We need the upper plate of a small table that floats on air pads and carries a circuit-board holder. Sizes are in mm from the work point, x right, y rearward.

A thin sole is bonded underneath and will copy your outline. Open air channels in its top, at 2 bar, run along y = -58 from x = -95 to 150, and along x = -46 and x = 150 from y = -85 to 60. Your plate closes them. A sheet apron, 1.5 mm thick, is bonded between the two at x -69 to 173, y -153 to -133; it lies in a recess in the sole, flush with the sole's top.

Two rails stand on top: one at x -86 to -78, y -137 to 129, the other at x -74 to 190, y 121 to 129. Their M3 screws come up from below at (-82, -119), (-82, -4), (-82, 111), (-69.5, 125) and (185.5, 125). An M5 hose elbow with 3.5 mm of thread and an 8 mm body enters from above at (-95, -58). Board load is 0.5 kg. Twenty a year.

The plate has to cover the channels, carry both rails to their ends and hold a hose fitting, yet stay light enough to float. I mill it from 6061 aluminium, 4 mm thick. That takes the elbow's whole 3.5 mm of thread, about four turns of M5, and the plate weighs about 276 x 282 x 4 mm x 2.7 g/cm³ = 0.84 kg.

The outline runs from x -86 to 190 and y -153 to 129, so its left and rear edges are flush with the rails. At the front it covers the apron's full 20 mm lap.

The elbow cannot stand under the left rail, so a 20 mm wide lug carries it outside, to x = -104. That leaves 6.5 mm of metal beyond the thread and 5 mm between elbow and rail. The lug's inner corners have radii of 6.5 mm, which an ordinary end mill cuts. The five rail holes are 3.4 mm, plain, because the threads are in the rails. The plate is painted.

CAD program (FreeCAD, mm):

```python
"""Table plate."""

import FreeCAD as App
import Part
from FreeCAD import Vector
import math

CLEARANCE = {2: 2.4, 2.5: 2.9, 3: 3.4, 4: 4.5, 5: 5.5, 6: 6.6}  # ISO 273
TABLE_X, TABLE_Y, SOLE_T, PLATE_T = (-86, 190), (-153, 129), 3, 4
TABLE_T = SOLE_T + PLATE_T
AIR_PORT = (-95, -58)
AIR_LUG = 20
LEFT_RAIL_AT, REAR_RAIL_AT = (-82, -4, TABLE_T), (58, 125, TABLE_T)
LEFT_RAIL_SCREWS, REAR_RAIL_SCREWS = [(0, y, 0) for y in (-115, 0, 115)], [(x, 0, 0) for x in (-127.5, 127.5)]
RAIL_SCREWS = [(a[0] + x, a[1] + y, 0) for a, row in ((LEFT_RAIL_AT, LEFT_RAIL_SCREWS), (REAR_RAIL_AT, REAR_RAIL_SCREWS)) for x, y, _ in row]


def outline(*corners):
    """A polygon with square corners; a corner's third number is its radius."""
    points = [Vector(c[0], c[1], 0) for c in corners]
    arcs = []
    for i, corner in enumerate(corners):
        point = points[i]
        radius = corner[2] if len(corner) == 3 else 0
        back = (points[i - 1] - point).normalize() * radius
        ahead = (points[(i + 1) % len(points)] - point).normalize() * radius
        middle = point + (back + ahead) * (1 - math.sqrt(0.5))
        arcs.append((radius, point + back, middle, point + ahead))
    edges = []
    for i, (radius, start, middle, end) in enumerate(arcs):
        edges.append(Part.LineSegment(arcs[i - 1][3], start).toShape())
        if radius:
            edges.append(Part.Arc(start, middle, end).toShape())
    return Part.Face(Part.Wire(edges))


def drill(shape, places, d, depth):
    """Holes upwards from the places."""
    return shape.cut([Part.makeCylinder(d / 2, depth, Vector(*p)) for p in places])


def tap(shape, places, m, depth):
    """Metric threads."""
    return drill(shape, places, m, depth)


def table_outline():
    (left, right), (front, rear), (x, y) = TABLE_X, TABLE_Y, AIR_PORT
    return outline((left, front, 3), (right, front, 3), (right, rear), (left, rear), (left, y + AIR_LUG / 2, 6.5),
                   (x - 9, y + AIR_LUG / 2, 6), (x - 9, y - AIR_LUG / 2, 6), (left, y - AIR_LUG / 2, 6.5))


p = table_outline().extrude(Vector(0, 0, PLATE_T))
p = drill(p, RAIL_SCREWS, CLEARANCE[3], PLATE_T)
p = tap(p, [AIR_PORT], 5, PLATE_T)

result = p
Part.show(result)
```
